Four screws push a magnetic climbing robot off its steel wall. Design the piece that holds one screw at the end of a cross beam.

- Beam: 6061 box tube, 30 wide, 60 high, 3 mm wall, part of a welded and painted frame. Datum: the centre of its end face.
- Screw: M16, parallel to the 60 mm sides, with its axis 20 mm out from the datum. It is turned by spanner.
- A round foot of 28 mm on the screw's lower end parks tight against the piece's underside, level with the beam's.
- Load: 1.75 kN along the screw, when the four are turned in small steps.
- Room: 60 mm outward from the beam's end.
- Used a few times a year, in dirt and sea air. Quantity: eight a year.

The piece must weld to a 6061 tube and hold a thread, so it is a milled block of 6061-T6. It is 30 wide and 60 high, like the beam, which it closes, and the weld runs round flush edges. It is 40 long, so the screw sits in its middle, 20 from the beam's end.

Only the upper 30 mm is threaded M16. At 1.75 kN, with half of the thread's cylinder taken as carrying, the shear is 1750 / (π × 16 × 30 × 0.5) = 2.3 MPa, so more thread would add nothing but friction and tapping work. The lower 30 mm is bored to 17.5, clear of the screw. About 6 mm of metal is left beside the bore, and the flat underside gives the parked foot a face to tighten against.

Where a steel screw stands dry in aluminium for months in sea air, the aluminium corrodes fast and its oxide jams the thread. So the screw goes in with anti-seize grease for marine use, free of copper and graphite, which would themselves speed the corrosion. It is greased along its whole length but for the end that takes the foot, which stays clean for thread lock. After each use it is wiped clean and greased again, before it is turned back up to park.

The model, in build123d:

```python
"""Jack block."""

import math
from functools import cache
from build123d import *

PZ = (0, 0, 1)
NZ = (0, 0, -1)
CLEAR = {3: 3.4, 4: 4.5, 5: 5.5, 6: 6.6, 8: 9, 10: 11, 16: 17.5}  # ISO 273 medium
TUBE_H = 60
SLIM_W = 30
JACK_BLOCK = 40
DOWN = (Align.CENTER, Align.CENTER, Align.MAX)
CUT = Mode.SUBTRACT


def faces_at(points, way):
    """Places at the points, with z along the way."""
    return [Location(Plane(p, z_dir=way)) for p in points]


def drill(points, way, d, depth):
    """Holes from the face that looks along the way."""
    if points:
        with Locations(*faces_at(points, way)):
            Cylinder(d / 2, depth, align=DOWN, mode=CUT)


def facing_up(edges):
    face = Face(Wire(edges))
    return face if face.normal_at().Z > 0 else -face


def outline(*circles, on=Plane.XY):
    """The outline that runs anticlockwise round circles (x, y, r); r = 0 is a sharp corner and a negative r a hollow."""
    normals = []
    for (x1, y1, r1), (x2, y2, r2) in zip(circles, circles[1:] + circles[:1]):
        normals.append(math.atan2(y2 - y1, x2 - x1) - math.acos((r1 - r2) / math.hypot(x2 - x1, y2 - y1)))
    spot = lambda c, a: (c[0] + c[2] * math.cos(a), c[1] + c[2] * math.sin(a))
    edges = []
    for c, after, come, go in zip(circles, circles[1:] + circles[:1], normals[-1:] + normals[:-1], normals):
        sweep = (go - come) % math.tau - (math.tau if c[2] < 0 else 0)
        if c[2]:
            edges.append(Edge.make_three_point_arc(spot(c, come), spot(c, come + sweep / 2), spot(c, go)))
        edges.append(Edge.make_line(spot(c, go), spot(after, go)))
    return on * facing_up(edges)


def rounded(w, h, r, x=0, y=0, on=Plane.XY):
    """A rectangle with round corners."""
    return outline(*[(x + i * (w / 2 - r), y + j * (h / 2 - r), r) for i, j in ((1, -1), (1, 1), (-1, 1), (-1, -1))], on=on)


@cache
def make_jack_block():
    """Ends a jack beam; its lower end is bored clear of the bolt.
    The origin is on the screw's axis in the underside, with z up and x outward; the brief's datum is at (-20, 0, 30)."""
    with BuildPart() as part:
        extrude(rounded(JACK_BLOCK, SLIM_W, 1), TUBE_H)
        drill([(0, 0, TUBE_H)], PZ, 16, TUBE_H)  # M16; the screw runs in marine anti-seize grease
        drill([(0, 0, 0)], NZ, CLEAR[16], TUBE_H / 2)
    return part.part


result = make_jack_block()
```
